We want a removable rear cover for a lifter's battery housing. It comes off for every battery change and must keep rain out.

Datum: the middle of the housing's open rear edge, x to the right seen from the front, z up.
- The housing is 160 wide and 228 high outside. Both ends carry M5 nuts at x = ±45, 8 mm in front of the edge.
- A 3 mm foam gasket lies on the edges and should be squeezed to 2 mm.
- The battery's rear face is 15 mm in front of the edge. A 25 mm foam pad on the cover clamps it.
- The cover carries a breaker with an 11 mm barrel and a charge socket with an M12 neck.

The housing turns in front of the lifter's fixed bar and latches at each quarter. At the top, the bar passes 29 mm behind the edge, and the links beside it come as near as 12 mm. There, bar and links hide the strip within 53 mm of the middle. A quarter turn further, the housing is clear of them. 400 a year.

Both ends of the housing already have nuts, so the cover is a shallow U that laps over them. The screws go in from the ends and the back stays flat where the lift bar passes. It is laser-cut and folded from 2 mm DC01 with two bends and no welding.

Inside, the laps are 228.8 mm apart, which leaves 0.4 mm at each end for bending tolerance and paint. They are 20 mm deep overall and reach 16 mm over the housing. The links leave only 8 mm behind the cover, so the housing is turned a quarter before the cover is drawn off. The 5.5 mm screw holes lie 12 mm from the outside: 2 mm of sheet, 2 mm of squeezed gasket and 8 mm to the nuts. The screws therefore fix how far the gasket is pressed. The long sides need no lap, as the gasket seals on their edges.

The pad has 17 mm between cover and battery, so it is squeezed by a third.

Breaker and socket get holes of 11.2 and 12.2 mm at x = 60, beside the hidden strip, 50 mm apart in height so that their nuts can be reached.

The part in build123d (millimetres):

```python
"""Power cover.

Its origin is the middle of its outside, 4 mm behind the housing's edge: x to the left seen from the front, y to the front, z up.
The places among the constants count from the lifter's hub: x to the right, y to the back, z up.
"""

import math
from build123d import *

ARM_ANGLE = 37.5  # from upright
ARM = 60
SIN, COS = math.sin(math.radians(ARM_ANGLE)), math.cos(math.radians(ARM_ANGLE))
WELD_PLAY = 0.3  # between pieces that are welded
BOX_W, BOX_H, BOX_D, BOX_FRONT = 160, 228, 116, 10
BOX_Z = round((ARM + WELD_PLAY + BOX_W * COS) / (2 * SIN) + BOX_H / 2, 1)  # height of the housing's middle over the hub; its two lower corners lie on the lifter's sloping arms
SHEET = 2
BEND_R = 2
BEND = SHEET + BEND_R
BOX_BACK = BOX_FRONT + BOX_D
COVER_Y = BOX_BACK + SHEET
LID, LID_SCREW_X, LID_SCREW_Y = 20, 45, 116
LID_PLAY = 0.4  # at each lap, for the bends and the coat
M5_CLEAR = 5.5
BREAKER_AT = (60, 335)
BREAKER_HOLE = 11.2
CHARGE_AT, CHARGE_HOLE = (60, 285), 12.2
DOWN = (Align.CENTER, Align.CENTER, Align.MAX)
RIGHT, LEFT, BACK, FRONT, TOP, BOTTOM = (Vector(v) for v in ((1, 0, 0), (-1, 0, 0), (0, 1, 0), (0, -1, 0), (0, 0, 1), (0, 0, -1)))
SIDES = (-1, 1)


def rounded(*points):
    """A flat outline from points (x, y) or (x, y, corner radius)."""
    face = Face(Wire.make_polygon([p[:2] for p in points]))
    face = face if face.normal_at().Z > 0 else -face
    for x, y, radius in (p for p in points if len(p) > 2):
        face = face.fillet_2d(radius, [face.vertices().sort_by_distance((x, y, 0))[0]])
    return face


def drilled(d, depth):
    Cylinder(d / 2, depth, align=DOWN, mode=Mode.SUBTRACT)


def facing(point, way):
    """A place on a face of a piece, with z out of the face."""
    return Plane(point, z_dir=way).location


def channel(width, height):
    """Section of a folded U: its outside is width by height, and it opens toward +y."""
    half = width / 2
    return rounded((-half, height), (-half, 0, BEND), (half, 0, BEND), (half, height), (half - SHEET, height), (half - SHEET, SHEET, BEND_R), (SHEET - half, SHEET, BEND_R), (SHEET - half, height))


holes = [(x, z - BOX_Z, hole) for (x, z), hole in ((BREAKER_AT, BREAKER_HOLE), (CHARGE_AT, CHARGE_HOLE))]

with BuildPart() as cover:
    extrude(Plane.ZY * channel(BOX_H + 2 * (SHEET + LID_PLAY), LID), BOX_W / 2, both=True)
    with Locations(*[(side * LID_SCREW_X, COVER_Y - LID_SCREW_Y, 0) for side in SIDES]):
        Cylinder(M5_CLEAR / 2, 2 * BOX_H, mode=Mode.SUBTRACT)
    for x, z, hole in holes:
        with Locations(facing((-x, 0, z), FRONT)):
            drilled(hole, SHEET)

result = cover.part
```
